- Guides the right side of a lift-out liquid tank into a drone's frame, and carries the sprung plunger that locks it.
- Datum: the inner face of a 40 mm high side rail, at mid-height; z points toward the tank, y up.
- Two 4 mm countersunk rivets into the rail at (−22, 10) and (22, −10).
- The tank slides down with a rib 30 mm wide, whose tip passes at z = 3. The tank's side passes at z = 11. Its moulded sizes scatter.
- The plunger has an M12 × 1.5 thread 20 mm long and a 6 mm pin that springs out 6 mm beyond it. Its axis is at y = −44, under the rail. The pin must meet only the rib, never the tank's side.
- The rail carries the tank's weight. If the craft tips over, this part takes up to 110 N sideways.
- Wet with pesticide; used at every rinse.
- 300 a year.

A rib that slides daily, wet and unlubricated, calls for acetal. At 300 a year it is milled from plate in two set-ups; a mould wouldn't pay.

The slot is 31.2 mm wide, 0.6 mm of play on each side for the tank's scatter, and its mouth flares by 4.5 mm a side over the top 12 mm so that the user can find it. The body is 10 mm thick, leaving 1 mm to the tank's side, and the slot's floor is 2 mm, leaving 1 mm to the rib.

A boss reaches 18 mm back under the rail. With the floor it gives the plunger its full 20 mm of thread. The pin's tip then stands at z = 8: 5 mm into the rib's path, yet 2 mm behind the guide's lips, where the tank's side can't catch it. The boss tapers toward its foot. The rivet heads are countersunk, clear of the passing tank.

The model, in CadQuery:

```python
"""Right tank guide."""

import cadquery as cq

LEFT = -1
RIGHT = 1
RAIL_W = 30
RAIL_H = 40
RAIL_X = 128
RAIL_IN = RAIL_X - RAIL_W / 2
GUIDE_W, GUIDE_BASE, GUIDE_TAIL, GUIDE_BOSS, GUIDE_TOE, GUIDE_FLARE = 56, 2, 38, 18, 26, (4.5, 12)  # its boss reaches under the rail
GUIDE_RIVETS = [(-22, 10), (22, -10)]
RIVET_HOLE = 4.1
GUIDE_SINK_D = 8.5
GUIDE_SINK = 0.3
PLUNGER_D = 12
PLUNGER_DROP = RAIL_H + 24  # of their axes below the rails' tops
TANK_WAIST = 102
TANK_RIBS = {LEFT: 24, RIGHT: 30}  # unequal, so that it goes in one way only
TANK_GUIDES = {side: (width + 1.2, RAIL_IN - TANK_WAIST - 1, 0, GUIDE_BOSS) for side, width in TANK_RIBS.items()}


def both_sides(half):
    """A closed outline from its right half."""
    return [*half, *[(-x, y) for x, y in reversed(half)]]


GUIDE_TOP, GUIDE_LOW, PLUNGER_Y = RAIL_H / 2, -RAIL_H / 2 - GUIDE_TAIL, RAIL_H / 2 - PLUNGER_DROP


def guide_slot(slot):
    """Flared at its mouth."""
    return both_sides([(slot / 2, GUIDE_LOW), (slot / 2, GUIDE_TOP - GUIDE_FLARE[1]), (slot / 2 + GUIDE_FLARE[0], GUIDE_TOP)])


def guide_boss(room):
    top = -RAIL_H / 2 - room
    return both_sides([(GUIDE_TOE / 2, GUIDE_LOW), (GUIDE_W / 2, top - 4), (GUIDE_W / 2, top)])


def make_slotted_guide(slot, thickness, room, boss_h):
    """Its back lies on the rail's inner wall at z = 0, and y points up."""
    boss = cq.Workplane("XY").polyline(guide_boss(room)).close().extrude(-boss_h)
    channel = cq.Workplane("XY").workplane(offset=GUIDE_BASE).polyline(guide_slot(slot)).close().extrude(thickness)
    return (
        cq.Workplane("XY", origin=(0, GUIDE_LOW, 0))
        .box(GUIDE_W, GUIDE_TOP - GUIDE_LOW, thickness, centered=(True, False, False))
        .union(boss)
        .cut(channel)
        .copyWorkplane(cq.Workplane("XY", origin=(0, 0, thickness - GUIDE_SINK)))
        # seat of a countersunk rivet
        .pushPoints(GUIDE_RIVETS)
        .cskHole(RIVET_HOLE, GUIDE_SINK_D, 180 - 2 * 31)
        .pushPoints(GUIDE_RIVETS)
        .circle(GUIDE_SINK_D / 2)
        .cutBlind(GUIDE_SINK)
        .pushPoints([(0, PLUNGER_Y)])
        .hole(PLUNGER_D)  # M12 x 1.5
    )


result = make_slotted_guide(*TANK_GUIDES[RIGHT])
```
